- Closes the right end of a lamp in a light box, as seen from the back with the frame beam above the lamp, and holds that end on the frame; 12 a year.
- Datum: the lamp's end plane and the slot line on the front face of a 35 mm frame beam, which runs along the lamp.
- Lamp: a finned bar, 44 mm wide and 22 deep, about 0.4 kg, held at both ends. The middle of its shining face lies 34.5 mm in front of the beam and 22.5 mm from the slot line toward the window. It shines toward the window's middle, turned 35° to the back.
- Its end has two M3 threads, 22 mm apart, 7.5 mm behind the shining face.
- The slot takes M4 slot nuts.
- A terminal block, 40 × 8 mm, is glued to the outside, 13 to 21 mm behind the shining face.
- Room: 68 mm in front of the beam, 17 mm outward of the slot line, 35 mm beyond the lamp's end.

The lamp's tilt has to come from somewhere, and a flat plate can carry it in its hole pattern. So there is no angled bend: the two M3 clearance holes are cut at 35°, and the only bend is a square one for the foot.

The plate is 2 mm 5052, laser cut. It follows the bar's shining edge and covers its fins, which also gives the terminal block a flat seat, and then runs on to the beam. It reaches 64 mm forward of the beam, inside the 68 allowed.

The foot is 25 mm wide and turns outward, away from the lamp, so its screw can be reached with the lamp in place. One 4.5 mm hole, 17 mm beyond the lamp's end, takes an M4 screw into the slot. The lamp can slide along the slot before that is tightened. Tumbling takes the sharpness off the edges.

The part in CadQuery (millimetres):

```python
"""Right end cap.

The origin is the middle of the light box's frame: x runs to the back, y along the lamp and z outward.
The lamp's end plane is y = 150, and the slot line lies at x = -17.5, z = 202.5.
"""

import math
import cadquery as cq

DECK_HALF_Y = 220
PROFILE = 35
MAST_Y = DECK_HALF_Y - PROFILE / 2
LAMP_X, LAMP_R, LAMP_TILT, LAMP_L = -52, 180, 35, 300
SINK_W = 44
SINK_H = 22
FIN_PITCH = 11
SINK_PORT = 7.5
CAP_FOOT, CAP_FOOT_W, CAP_FOOT_HOLE, END_CAP_T = 25, 25, 17, 2
CLEARANCE = {2.5: 2.9, 3: 3.4, 4: 4.5, 5: 5.5, 6: 6.6, 8: 9}
SIDES = (-1, 1)


def on_lamp(y, z):
    """The (x, z) of a point in the tilted lamp's cross-section."""
    tilt = math.radians(LAMP_TILT)
    return (
        LAMP_X + y * math.cos(tilt) + z * math.sin(tilt),
        LAMP_R + y * math.sin(tilt) - z * math.cos(tilt),
    )


face, low, high = -PROFILE / 2, MAST_Y - CAP_FOOT_W / 2, MAST_Y + CAP_FOOT_W / 2
root = face - 2 * END_CAP_T
end = LAMP_L / 2
corners = [
    (root, low),
    (root, high),
    (on_lamp(SINK_W / 2, -SINK_H)[0], high),
    on_lamp(-SINK_W / 2, -SINK_H),
    on_lamp(-SINK_W / 2, 0),
    (LAMP_X + (low - LAMP_R) / math.tan(math.radians(LAMP_TILT)), low),
]

# End plate, with all corners rounded but the two at the bend
outline = cq.Sketch().polygon(corners + corners[:1]).vertices("not >X").fillet(2)
plate = cq.Workplane("XZ", origin=(0, end + END_CAP_T, 0)).placeSketch(outline).extrude(END_CAP_T)

# Bent foot, with an inner radius of one sheet thickness
foot = (
    cq.Workplane("XY", origin=(0, 0, low))
    .moveTo(root - 1, end)
    .lineTo(root, end)
    .tangentArcPoint((face, end + 2 * END_CAP_T), relative=False)
    .lineTo(face, end + CAP_FOOT)
    .lineTo(face - END_CAP_T, end + CAP_FOOT)
    .lineTo(face - END_CAP_T, end + 2 * END_CAP_T)
    .tangentArcPoint((root, end + END_CAP_T), relative=False)
    .lineTo(root - 1, end + END_CAP_T)
    .close()
    .extrude(CAP_FOOT_W)
)

# Screw holes into the heat sink and into the mast's slot
sink_holes = (
    cq.Workplane("XZ", origin=(0, end + END_CAP_T, 0))
    .pushPoints([on_lamp(k * FIN_PITCH, -SINK_PORT) for k in SIDES])
    .circle(CLEARANCE[3] / 2)
    .extrude(END_CAP_T)
)
foot_hole = (
    cq.Workplane("YZ", origin=(face, end + CAP_FOOT_HOLE, MAST_Y))
    .circle(CLEARANCE[4] / 2)
    .extrude(-END_CAP_T)
)

result = plate.union(foot).cut(sink_holes).cut(foot_hole)
```
